Design the key that passes a finger's push to the speed switch of a small desk fan. Depths are measured inward from the housing's side. Round the key that side is sunk in a finger dish, 0.9 mm deep at its middle; depths and "flush" refer to the side beyond the dish. The housing has a 6.4 mm round recess with its floor at 2.0 mm, then a 3.9 mm hole through to the wall's back at 3.0 mm. The switch's plunger, 2 x 1.2 mm and on the same axis, has its tip at 4.96 mm, and clicks after 0.3 mm at 3 N. The key should lie flush with the side at rest. It has to go in from outside after the housing is closed, and then stay in. It is used indoors and touched daily; 200,000 are made a year.

Since nobody can reach behind the wall, the key must snap in from the front. I mould it in TPE of 80 Shore A, soft enough for a 4.6 mm bead to squeeze through the 3.9 mm hole and spring out behind it. The bead's cone leads it in. The key is solid, so its mould needs no core: the two halves part along the key's axis, and neck and bead come free without an undercut.

The head is 6 mm across and 1 mm thick, the neck 3.6 mm, which leaves 0.15 mm all round in the hole. The tip ends 0.2 mm short of the plunger, so scatter does not hold the switch down.

The click comes after 0.2 + 0.3 = 0.5 mm. Under the head there is 1.0 mm to the recess floor. The other 0.5 mm covers the stem's own shortening, 0.1 to 0.2 mm at 3 N, and moulding scatter. Only a hard push lands on the floor, which then spares the switch. The softness costs some crispness.

The part in OpenSCAD (millimetres):

```openscad
// Button. A soft key, pushed in from outside until its bead springs out behind the wall; it lies flush with the shell's side and stops on the switch.
// x runs outward along the key's axis from the middle of the 80 mm wide housing: its side is at x = 40, and a depth d in the brief is at x = 40 - d.

$fn = 96;

WIDTH = 80;
HALF = WIDTH / 2;
BUTTON_D = 6;
NECK_D = 3.6;
BEAD_D = 4.6;
BUTTON_PLAY = 0.2;
BUTTON_TOP = HALF;
BUTTON_FLOOR = 38;
BUTTON_BACK = 37;
SWITCH_X = 33;
PLUNGER_TIP = 2.04;
SWITCH_TRAVEL = 0.3;
BUTTON_TRAVEL = BUTTON_PLAY + SWITCH_TRAVEL;
OVER_TRAVEL = 0.5; // left under the button's head once the switch is home, for the soft stem's give and the scatter
BUTTON_UNDER = BUTTON_FLOOR + BUTTON_TRAVEL + OVER_TRAVEL;
EDGE_R = 0.4;
BEAD_LAND = 0.4;
TIP_R = 1.1;

tip = SWITCH_X + PLUNGER_TIP + BUTTON_PLAY;

// Half section: radius, then position along the key's axis.
module profile() {
    polygon(concat(
        [[0, BUTTON_TOP]],
        [for (a = [0 : 360 / $fn : 90])
            [BUTTON_D / 2 - EDGE_R + EDGE_R * sin(a),
             BUTTON_TOP - EDGE_R + EDGE_R * cos(a)]],
        [
            [BUTTON_D / 2, BUTTON_UNDER],
            [NECK_D / 2, BUTTON_UNDER],
            [NECK_D / 2, BUTTON_BACK],
            [BEAD_D / 2, BUTTON_BACK],
            [BEAD_D / 2, BUTTON_BACK - BEAD_LAND],
            [TIP_R, tip],
            [0, tip]
        ]
    ));
}

rotate([0, 90, 0])
    rotate_extrude()
        profile();
```
